Where two covers close over a drone's landing pad, rain must not pass along the pad's near side. Your part closes that gap from x = −200 to 200, between two end clamps.

Heights are above ground; distances out are from the pad's centre line along x (y = 0), and the near side lies toward −y. The pad's flank stands 266 mm out at height 357 and leans inward by 6°. Its top edge is 422 mm high at x = 0, falls by 8° to each side and levels off at 403. Where the gable rises above 403, its flank lies 1 mm further in. The top edge is rounded by 6 to 7 mm.

The closed covers' inner faces stand 289.6 mm out at x = 0, falling to 287.9 at x = 200. On the other half, x below 0, they stand 1 mm further out. Between the two covers, from x = −1 to 5, is an open joint, where the inner face stands 296.6 mm out. On the right cover, x above 0, a blade guide of 1.5 mm sheet lies on the inner face from x = 9 to 50, from height 401 up. At the part's height its tip, bent inward, runs on across the joint to x = −4 and stands 285 to 288 mm out. The covers swing in from both ends and sweep along the part at each closing, and should meet little resistance. Sun, ozone, −20 to +45 °C. 3,000 a year of this hand.

The gap is over 20 mm wide, yet the covers must close easily. So a solid bar fills most of it, and only a thin wiper touches them.

The bar has the flank's 6° slope on its back, 14 mm high for bonding, and reaches 284 mm out. About the top 4 mm of the back face the pad's rounded edge, and against the gable the back stands 1 mm off, so it is bonded with an elastic sealant that fills these gaps. The wiper goes on from there, 1.2 mm thick at its tip, and overlaps the covers by 1.5 mm, and the blade guide by 3 mm, so it folds instead of being crushed. It keeps this overlap up to x = ±200, since a tip that tapered to 1.5 mm short of the covers would leave the last 15 to 20 mm at each end open. The covers still start freely: the right one's leading edge passes that end 290.2 mm out, and the tip reaches 289.4.

The bar follows the pad's gable: its line is 416 mm high in the middle and 397 at the ends. With such a changing section it can't be extruded, so it is compression moulded. EPDM stands sun, ozone and frost.

In the joint between the covers a plain wiper would end up to 5.5 mm short. There a tongue reaches 298 mm out, about 1.5 mm past the joint's inner face. It runs from x = −1.25 to 5.25 at its tip and is 0.25 mm wider on each side at its root, so the joint squeezes it by 0.25 to 0.5 mm a side. The tongue also takes the 1 mm step between the two covers, and the wiper keeps its full overlap right up to it on both sides. The blade guide's bent tip would fold the tongue out of the joint, so the guide's designer is asked to cut that tip away below a height of 425 mm. The blades don't need that piece: it never rises above 532 mm as the cover swings, and they lie at 536 or higher.

CAD program (FreeCAD, mm):

```python
"""Side seal. A bar that follows the pad's gable; the closed covers fold its thin wiper, and a tongue fills the joint between them."""

import math
import FreeCAD as App
import Part
from FreeCAD import Vector

RIM_TOP = 357
PAD_HALF = (254, 266)
PAD_LEAN = (9, 6)
SIDE_SEAL = [(0, 416), (25, 414), (70, 407), (120, 401), (160, 398), (200, 397)]  # x, z
SIDE_SEAL_Y = 284
WIPER_T, WIPER_PRESS = 1.2, 1.5
TONGUE = [(-1.5, 415.88), (-1.25, 415.9), (5.25, 415.58), (5.5, 415.56)]  # x, z on the seal's line: root, tip, tip, root
JOINT_DEPTH = 6  # from the left cover's inner face
HINGE_X = 275
HINGE_Z = 104
LINER_Y = 289


def tan(degrees):
    return math.tan(math.radians(degrees))


def rounding(before, corner, after, r):
    """Start, middle and end of the arc that rounds a corner."""
    u = (before - corner).normalize()
    v = (after - corner).normalize()
    half = u.getAngle(v) / 2
    reach = r / math.tan(half)
    middle = corner + (u + v).normalize() * (r / math.sin(half) - r)
    return corner + u * reach, middle, corner + v * reach


def flat(rings, i, j):
    """The plane face between points i and j of successive sections."""
    points = [ring[i] for ring in rings] + [ring[j] for ring in reversed(rings)]
    return Part.Face(Part.makePolygon(points + points[:1]))


def flank_y(z):
    return PAD_HALF[1] - (z - RIM_TOP) * tan(PAD_LEAN[1])


def seal_line():
    return sorted([(-x, z) for x, z in SIDE_SEAL[:0:-1]] + SIDE_SEAL + TONGUE)


def liner_side(x, z):
    return LINER_Y + z * tan(0.6) - (x - 240) * tan(1)


def cover_step(x):
    """How much further out than the left cover's inner face the tip meets a cover."""
    return JOINT_DEPTH if TONGUE[1][0] <= x <= TONGUE[2][0] else -(x > 0)


rings = []
sections = []
for x, z in seal_line():
    tip = liner_side(z - HINGE_Z, HINGE_X - abs(x)) + cover_step(x) + WIPER_PRESS
    flank = [Vector(x, -flank_y(z - 10), z - 10), Vector(x, -flank_y(z + 4), z + 4)]
    wiper = [Vector(x, -tip, z + 3), Vector(x, -tip, z + 3 - WIPER_T), Vector(x, -SIDE_SEAL_Y, z + 2.7 - WIPER_T)]
    foot = [Vector(x, -268, z - 6.5), Vector(x, -267, z - 10)]
    start, middle, end = rounding(wiper[-1], Vector(x, -SIDE_SEAL_Y, z - 6), foot[0], 4)
    ring = flank + wiper + [start, end] + foot
    rings.append(ring)
    straight = Part.makePolygon(ring[6:] + ring[:6])
    sections.append(Part.Wire(straight.Edges + [Part.Arc(start, middle, end).toShape()]))
loft = Part.makeLoft(sections, True, True)  # straight runs keep the overlap even beside the tongue

# The flank, the outer side and the underside beside the middle are single planes
flats = [flat(rings, 0, 1), flat(rings, 4, 5)]
for low, high in [(-SIDE_SEAL[1][0], 0), (0, SIDE_SEAL[1][0])]:
    run = [ring for ring in rings if low <= ring[0].x <= high]
    flats += [flat(run, 6, 7), flat(run, 7, 8), flat(run, 8, 0)]
others = [
    f for f in loft.Faces
    if all(p.distToShape(Part.Vertex(f.CenterOfMass))[0] > 0.001 for p in flats)
]

skin = Part.Compound(flats + others)
skin.sewShape()
result = Part.Solid(skin.Shells[0])
Part.show(result)
```
